- Job: closes the rear axle tunnel of a driverless lifting vehicle and carries the fixed pivots of its lift.
- Datum: axle line and vehicle centre; x to the rear, y to the right.
- Below: two cross bulkheads, inner faces at x ±110, each 7.94 thick. At the ends: girders, inner faces at y ±462.
- On top: two pairs of pivot lugs, 236 long, around y ±290. Each pair takes up to 14 kN lengthwise, 59 above the plate.
- Two posts at (40, ±85) take 3 kN each when the lowered deck rests.
- Axle packers press up at (0, ±400); an M8 screw passes through each.
- Also fixed on top: a service prop's two lugs around (−10, −220), with 3 kN down; a rubber buffer with a 7.5 long M10 stud at (−10, 215), and small cases with M4 screws at (102, ±135) and (44, ±38).
- Dry hall; 30 a year.

The plate has to pass the lift's thrust into the girders, as the bulkheads stand across it and would flex, so it runs from girder to girder. The bulkheads take the thrust's tilting moment, so the plate lies on top of both and ends flush with their outer faces: 236 × 924 mm. The lugs run the same 236 mm from bulkhead to bulkhead. Their 14 kN at 59 mm height makes 0.83 kN·m, which becomes about 3.6 kN up and down at the two bulkheads, 228 mm apart, and the plate between hardly bends.

I cut it by laser from 7.94 mm S235, which welds to its neighbours without preheating. That thickness also takes the buffer's 7.5 mm stud in a tapped M10 hole without letting it poke into the tunnel, and gives the M4 screws full threads.

The two holes at y ±400 are 9 mm clearance holes, as those M8 screws pull the axle beam up against its packers. The packers press only 62 mm from the girders, which take most of that load.

The model, in OpenSCAD:

```openscad
// Rear roof. x counts from the vehicle's centre to the rear, so the axle line lies at x = 460; z = 0 is the underside.

$fn = 96;

T8 = 7.94;
CLEAR_8 = 9;  // ISO 273 medium
WELL = [545, 462];  // half sizes of the room for the lift
AXLE_X = 460;
GIRDER_Y = WELL[1];
TUNNEL = 110;  // half the room for an axle beam
PROP_AT = [-450, 220, 320];
PROP_REST_Y = -215;
BUFFER_Y = 400;
DISTRIBUTOR_X = 562;
DISTRIBUTOR_HOLES = 270;
DRAW_WIRE_X = -504;
DRAW_WIRE_HOLES = 76;
BOTH = [-1, 1];

module holes(points, d) {
    for (p = points)
        translate(p) circle(d = d);
}

module span(x0, x1, y0, y1) {
    translate([min(x0, x1), min(y0, y1)])
        square([abs(x1 - x0), abs(y1 - y0)]);
}

module plate() {
    linear_extrude(height = T8)
        difference() {
            span(AXLE_X - TUNNEL - T8, AXLE_X + TUNNEL + T8, -GIRDER_Y, GIRDER_Y);
            holes([for (s = BOTH) [AXLE_X, s * BUFFER_Y]], CLEAR_8);
            holes([for (s = BOTH) [DISTRIBUTOR_X, s * DISTRIBUTOR_HOLES / 2]], 4);
            holes([[-PROP_AT[0], -PROP_REST_Y]], 10);
            holes([for (s = BOTH) [-DRAW_WIRE_X, s * DRAW_WIRE_HOLES / 2]], 4);
        }
}

plate();
```
